This housing carries the motor of a robot vacuum's left side brush and encloses its gears. The origin is on the motor's axis at its seat, z pointing to a closing plate at z = 12.4 mm. The motor, 32 mm across, sits on the far side, with a 6 mm centring boss and M2 threads at (±8.5, 0). Two 2 mm gear pins, fixed in the plate, end at z = 1.2 mm at (2.5, −10.2) and (14.4, −6.3); the wheels on them have radii of 8.1 and 9.8 mm. The output, with a wheel of 12.1 mm radius, turns at (28, 0) in a bush 8 mm outside, from z = −1.6 to 2.4 mm. Gears start at z = 2.6 mm. Chassis screws, 2.2 mm, pass at (16, 17.5), (34, −17.5) and (−20, 0) toward the plate. Output torque peaks at 0.15 N m. The gearbox must be closed before it is fitted. Hair and dust surround it; 100,000 a year.

The plate holds the pins, so this half only steadies their ends and carries the motor. ABS is stiff enough for that: at the peak the output wheel sees about 13 N, shared by two bushes.

It is a moulded cup, 12.4 mm deep with 1.8 mm walls, open to the plate. Its outline wraps three circles round motor, first gear and output, which keeps it small and still clears the second wheel by about half a millimetre. The floor has the hole for the motor's boss and two for its screws.

Two low posts have 2.1 mm sockets for the free pin ends, loose enough to find them in assembly. The bush needs more depth than the floor gives, so its seat bulges 3.2 mm outward beside the motor.

Three lugs, 2 mm thick and level with the open face, take the chassis screws. Two further bosses at the rim let screws shut the box beforehand, so it arrives at the robot as a tested unit.

The part in FreeCAD (millimetres):

```python
"""Left brush case."""

import math
import FreeCAD as App
import Part
from FreeCAD import Vector

DRAFT = 1
RIB_DRAFT = 0.6  # ribs, posts and free walls
WALL = 2
THIN = 1.8  # walls of small mouldings
RIB = 1.6
PLAY = 0.2  # between mouldings
BUSH_PRESS = 0.06
SMALL_BOSS_D, SMALL_PILOT_D, SMALL_CLEAR_D = 5, 1.75, 2.5  # for 2.2 mm thread-forming screws
MOTOR_SCREW = (2, 4)
PIN_SEAT = 2.1
BRUSH_TRAIN = [(11, 31, 0.5), (12, 38, 0.5), (13, 47, 0.5)]
GEAR_Z = (2.6, 11.6)
BOX_DEPTH = 12.4
GEAR_PIN_Z = 1.2
PIN_BOSS_D = 4.4
MOTOR_BOSS = (6, 1.2)
MOTOR_HOLES = 17
TINY_BUSH = (4, 8, 4)
BRUSH_SPAN = 28
BRUSH_FOLD = 25
BRUSH_SCREWS = [(16, -17.5), (34, 17.5), (-20, 0)]
BRUSH_TIES, BRUSH_TIE_H = [(-7.6, -13.2), (19, 19.6)], 6  # screws that hold the plate to the case
TINY_BUSH_Z = GEAR_Z[0] - PLAY - TINY_BUSH[2]


def polar(r, degrees, about=(0, 0)):
    return about[0] + r * math.cos(math.radians(degrees)), about[1] + r * math.sin(math.radians(degrees))


def outline(arcs, z, grow=0):
    """The wire at height z that runs round these arcs and their tangents, offset outward by grow."""
    arcs = [((x, y), r + grow) for x, y, r in arcs]
    pairs = list(zip(arcs, arcs[1:] + arcs[:1]))
    normals = [math.degrees(math.atan2(b[1] - a[1], b[0] - a[0]) - math.acos((ra - rb) / math.dist(a, b))) for (a, ra), (b, rb) in pairs]
    edges = []
    for k, ((a, ra), (b, rb)) in enumerate(pairs):
        turn = (normals[k] - normals[k - 1]) % 360
        start, middle, end = [Vector(*polar(ra, normals[k - 1] + turn * share, a), z) for share in (0, 0.5, 1)]
        edges.append(Part.Arc(start, middle, end).toShape())
        edges.append(Part.LineSegment(end, Vector(*polar(rb, normals[k], b), z)).toShape())
    return Part.Wire(edges)


def prism(arcs, z0, z1, grow=0, draft=DRAFT):
    """The outline extruded from z0 to z1, up or down, narrowing by the draft."""
    inset = abs(z1 - z0) * math.tan(math.radians(draft))
    return Part.makeLoft([outline(arcs, z0, grow), outline(arcs, z1, grow - inset)], True, True)


def turned(points):
    """A profile of (radius, z), revolved about z."""
    corners = [Vector(r, 0, z) for r, z in points]
    face = Part.Face(Part.makePolygon(corners + corners[:1]))
    return face.revolve(Vector(0, 0, 0), Vector(0, 0, 1), 360)


def post(d, z0, z1, draft=RIB_DRAFT):
    """A round boss or core pin, d across at z0."""
    h = abs(z1 - z0)
    return Part.makeCone(d / 2, d / 2 - h * math.tan(math.radians(draft)), h, Vector(0, 0, z0), Vector(0, 0, z1 - z0))


def rod(d, z0, z1):
    return Part.makeCylinder(d / 2, z1 - z0, Vector(0, 0, z0))


def seat(d, z0, z1, lead=0.3, draft=0):
    """A bore for a pin or bush, with a lead-in at its mouth z0."""
    return turned([(0, z0), (d / 2 + lead, z0), (d / 2, z0 + math.copysign(lead, z1 - z0)), (d / 2 - abs(z1 - z0) * math.tan(math.radians(draft)), z1), (0, z1)])


def pilot(d, z0, z1):
    """The cored hole for a thread-forming screw."""
    return seat(d, z0, z1, draft=RIB_DRAFT)


def placed(shape, points):
    """A copy of the shape at each point."""
    return [shape.translated(Vector(x, y, 0)) for x, y in points]


def brush_centres():
    """Motor, two clusters and output of a brush gearbox, folded to save room."""
    first, second, third = ((p + w) * m / 2 for p, w, m in BRUSH_TRAIN)
    late = polar(third, 180 - BRUSH_FOLD, (BRUSH_SPAN, 0))
    far = math.hypot(*late)
    early = polar(first, math.degrees(math.atan2(late[1], late[0]) + math.acos((first**2 + far**2 - second**2) / (2 * first * far))))
    return [(0, 0), early, late, (BRUSH_SPAN, 0)]


BRUSH_CENTRES = brush_centres()
BRUSH_BOX = [(*BRUSH_CENTRES[0], 13.5), (*BRUSH_CENTRES[3], 15), (*BRUSH_CENTRES[1], 11.5)]


def motor_seat(turn):
    """Holes for the motor's boss and its two M2 screws."""
    screws = [polar(MOTOR_HOLES / 2, turn + a) for a in (0, 180)]
    return [rod(MOTOR_BOSS[0] + 0.1, -1, THIN + 1), *placed(rod(MOTOR_SCREW[0] + 0.3, -1, THIN + 1), screws)]


def brush_lugs(screws=BRUSH_SCREWS, r=3.6):
    """Each lug runs from its screw to the nearest gear centre."""
    return [[(*screw, r), (*min(BRUSH_CENTRES, key=lambda c: math.dist(c, screw)), 5)] for screw in screws]


def make_right_brush_case():
    case = prism(BRUSH_BOX, BOX_DEPTH, 0)
    case = case.multiFuse([prism(lug, BOX_DEPTH, BOX_DEPTH - WALL) for lug in brush_lugs()]).removeSplitter()
    case = case.cut(prism(BRUSH_BOX, BOX_DEPTH, THIN, -THIN))

    clusters = BRUSH_CENTRES[1:-1]
    case = case.multiFuse(placed(post(PIN_BOSS_D, 1, GEAR_Z[0] - 0.1), clusters)).removeSplitter()
    case = case.cut(placed(seat(PIN_SEAT, GEAR_Z[0] - 0.1, GEAR_PIN_Z - PLAY), clusters))

    output = BRUSH_CENTRES[-1:]
    case = case.multiFuse(placed(post(TINY_BUSH[1] + 2 * THIN, 1, TINY_BUSH_Z - RIB), output)).removeSplitter()
    case = case.cut(placed(seat(TINY_BUSH[1] - BUSH_PRESS, THIN, TINY_BUSH_Z), output))

    case = case.multiFuse(placed(post(SMALL_BOSS_D, BOX_DEPTH, BOX_DEPTH - BRUSH_TIE_H), BRUSH_TIES)).removeSplitter()
    case = case.cut(placed(pilot(SMALL_PILOT_D, BOX_DEPTH, BOX_DEPTH - BRUSH_TIE_H), BRUSH_TIES))

    case = case.cut([*motor_seat(0), *placed(rod(SMALL_CLEAR_D, 0, BOX_DEPTH), BRUSH_SCREWS)])
    return case.removeSplitter()


shape = make_right_brush_case()

result = shape.mirror(Vector(0, 0, 0), Vector(0, 1, 0))
Part.show(result)
```
